The left thumb of a robot hand swings across the palm on this first segment, which also leads the thumb's two lines onward. Datum: the hinge axis at its upper end; the hand is 16 mm thick.

- A 3 mm pin is the hinge, in a palm recess 40.6 mm long. The palm's edge lies 8.4 mm from the axis. The swing is 70°, from a firm stop with the thumb flat.
- The next segment's pin is 3 mm, lies 32 mm out and 50 mm down, and runs across the thumb with its outer end 4° up, so that the segment leans outward. That segment's fork is 20 mm wide with a 13.4 mm gap, whose floor lies 8.4 mm from the pin and must meet a stop when the joint is straight.
- Two 0.8 mm lines enter 20 mm down, one 4.4 mm to the palm side of the middle plane, one 5.6 mm to the back. The back line must move 6 mm a radian at each joint.
- A line pulls with up to 106 N.
- Two a year.

The lines have to turn from across the hand to along the thumb inside a piece 16 mm thick. Drilling could not do that, but printing can: two curved tunnels of 2.2 mm run from the hinge to the next knuckle. The piece is ABS, printed flat.

At both joints the back line winds on a drum of 5.6 mm radius in a 2.4 mm groove. With half the line's thickness that is 6.0 mm a radian.

The hinge is a full-thickness barrel 39 mm long, with a 3.2 mm hole that turns freely on the pin. A nose on its back half reaches 8.25 mm from the axis and butts on the palm's edge, which is the stop. The outer end narrows to a tongue 12.8 mm wide, 0.3 mm clear of the fork on each side. Above it, the segment's outer edges are rounded by 4 mm. The tongue has a nose on its back half too, which reaches 8.4 mm from the next pin and butts on the floor of the fork's gap when that joint is straight.

CAD program (build123d, mm):

```python
"""Thumb base. Origin: on the wrist's bolt, in the hand's middle plane; the hinge axis stands at x = 22, with its upper end at z = -30. x points outward, z up, and the palm faces -y."""

from build123d import *

SNUG = 0.15  # play on each side of a printed face that locates
HAND_T = 16
PIN_D = 3
KNUCKLE_GAP = HAND_T / 2 + 0.4
LINE_Y = (-4.4, 5.6)
TUNNEL_D = 2
DRUM_R = 5.6
GROOVE = 2.4
MOUTH = 4.2
NOSE_FROM = 2  # behind this y a tongue is square, and butts on the next phalanx when the joint is straight
PHALANGES = {"Finger": (17, 36, 25, 27), "Little": (15, 28, 21, 23), "Thumb": (20, 38, 30)}  # width, lengths
THUMB_HINGE, THUMB_ROOT, THUMB_SPREAD, THUMB_LINES_Z = (22, -30, -70), (54, -80), 4, -50


def block(x, y, z, mode=Mode.ADD):
    """A box between two values each of x, y and z; one value stands for plus and minus."""
    spans = [sorted(v) if isinstance(v, tuple) else (-v, v) for v in (x, y, z)]
    add(Solid.make_box(*(b - a for a, b in spans), Plane(origin=[a for a, _ in spans])), mode=mode)


def rods(d, starts, way, length):
    return [Solid.make_cylinder(d / 2, length, Plane(origin=start, z_dir=way)) for start in starts]


def boss(d, starts, way, length, lead=0):
    """Round bosses from each start along the way; `lead` chamfers their ends."""
    add([r.chamfer(lead, None, [r.edges().filter_by(GeomType.CIRCLE).sort_by(Axis((0, 0, 0), way))[-1]]) if lead else r for r in rods(d, starts, way, length)])


def bore(d, starts, way, depth, lead=0):
    """Holes from each start along the way; `lead` chamfers their mouths."""
    add(rods(d, starts, way, depth), mode=Mode.SUBTRACT)
    if lead:
        add([Solid.make_cone(d / 2 + lead, d / 2, lead, Plane(origin=start, z_dir=way)) for start in starts], mode=Mode.SUBTRACT)


def layer(face, axis, low, high):
    """A prism between two values along an axis. The face is drawn in (y, z) for x, (x, z) for y, and (x, y) for z."""
    face = Face(Wire.make_polygon(face)) if isinstance(face, list) else face
    plane, way = {"x": (Plane.YZ.offset(low), (1, 0, 0)), "y": (Plane.XZ.offset(-low), (0, 1, 0)), "z": (Plane.XY.offset(low), (0, 0, 1))}[axis]
    return [Solid.extrude(plane * f, Vector(way) * (high - low)) for f in face.faces()]


def slab(face, axis, low, high, mode=Mode.ADD):
    add(layer(face, axis, low, high), mode=mode)


def tongue_half(wide):
    return wide / 2 - 3.6


def line_groove(at):
    """The groove round a knuckle's drum, whose pin lies along x; both tunnels end in its floor."""
    with BuildSketch(Plane.YZ) as groove:
        with Locations((0, MOUTH)):
            Rectangle(2 * HAND_T, HAND_T, align=(Align.CENTER, Align.MAX))
        Circle(DRUM_R, mode=Mode.SUBTRACT)
        with Locations((LINE_Y[0] + TUNNEL_D / 2 + 0.1, MOUTH)):
            Rectangle(DRUM_R, HAND_T, align=Align.MAX)
    add([at * cut for cut in layer(groove.sketch_local, "x", -GROOVE / 2, GROOVE / 2)], mode=Mode.SUBTRACT)


def knuckle_cuts(wide, at, tunnels):
    """What leaves a tongue for the next phalanx's fork, with its drum, and the lines' tunnels up to a height."""
    tongue = tongue_half(wide)
    sides = [Solid.make_box(wide / 2 + 1 - tongue, 24, 2 * KNUCKLE_GAP + 2, Plane(origin=(x, -12, -KNUCKLE_GAP - 2))) for x in (-wide / 2 - 1, tongue)]
    holes = [*rods(PIN_D + 0.2, [(-tongue, 0, 0)], (1, 0, 0), 2 * tongue), *rods(TUNNEL_D, [(0, y, MOUTH) for y in LINE_Y], (0, 0, 1), tunnels - MOUTH)]
    add([at * cut for cut in (*sides, *holes)], mode=Mode.SUBTRACT)
    line_groove(at)


def knuckle(wide, at, tunnels):
    """The root for the next segment: a block with a round end and a nose, cut down to the tongue."""
    r = HAND_T / 2
    add([at * Solid.make_box(wide, HAND_T, 14, Plane(origin=(-wide / 2, -r, 0))), at * rods(HAND_T, [(-wide / 2, 0, 0)], (1, 0, 0), wide)[0],
         at * Solid.make_box(wide, r - NOSE_FROM, KNUCKLE_GAP, Plane(origin=(-wide / 2, NOSE_FROM, -KNUCKLE_GAP)))])
    knuckle_cuts(wide, at, tunnels)


def thumb_at():
    return Location((THUMB_ROOT[0], 0, THUMB_ROOT[1]), (0, -THUMB_SPREAD, 0))


def thumb_bend(y):
    """The way of a line in the thumb's base: from the drum on its hinge round to the next knuckle."""
    start, end = Vector(THUMB_HINGE[0] + MOUTH, y, THUMB_LINES_Z), thumb_at() * Pos(0, y, MOUTH + 4)
    return Edge.make_spline([start, end.position], tangents=[(1, 0, 0), end.position - (end * Pos(0, 0, 1)).position])


r, (x, top, low), (root_x, root_z) = HAND_T / 2, THUMB_HINGE, THUMB_ROOT
with BuildPart() as part:
    slab([(x, top), (36, top), (root_x + 9, root_z + 20), (root_x + 9, root_z + 11), (x, root_z + 11)], "y", -r, r)
    fillet([e for e in part.edges() if e.center().X > 36 and abs(e.center().Y) > 1 and e.center().Z > root_z + 12], 4)
    boss(HAND_T - 0.02, [(x, 0, top)], (0, 0, -1), top - root_z - 11)
    block((x - KNUCKLE_GAP + SNUG, x), (NOSE_FROM, r), (THUMB_LINES_Z - 10, THUMB_LINES_Z + 10))
    knuckle(PHALANGES["Thumb"][0], thumb_at(), MOUTH + 4.5)
    line_groove(Location((x, 0, THUMB_LINES_Z), (0, 90, 0)))
    for bend in map(thumb_bend, LINE_Y):
        add(Solid.sweep(Face(Wire.make_circle(TUNNEL_D / 2 + 0.1, Plane(bend @ 0, z_dir=bend % 0))), bend), mode=Mode.SUBTRACT)
    bore(PIN_D + 0.2, [(x, 0, top)], (0, 0, -1), top - low)

result = part.part
```
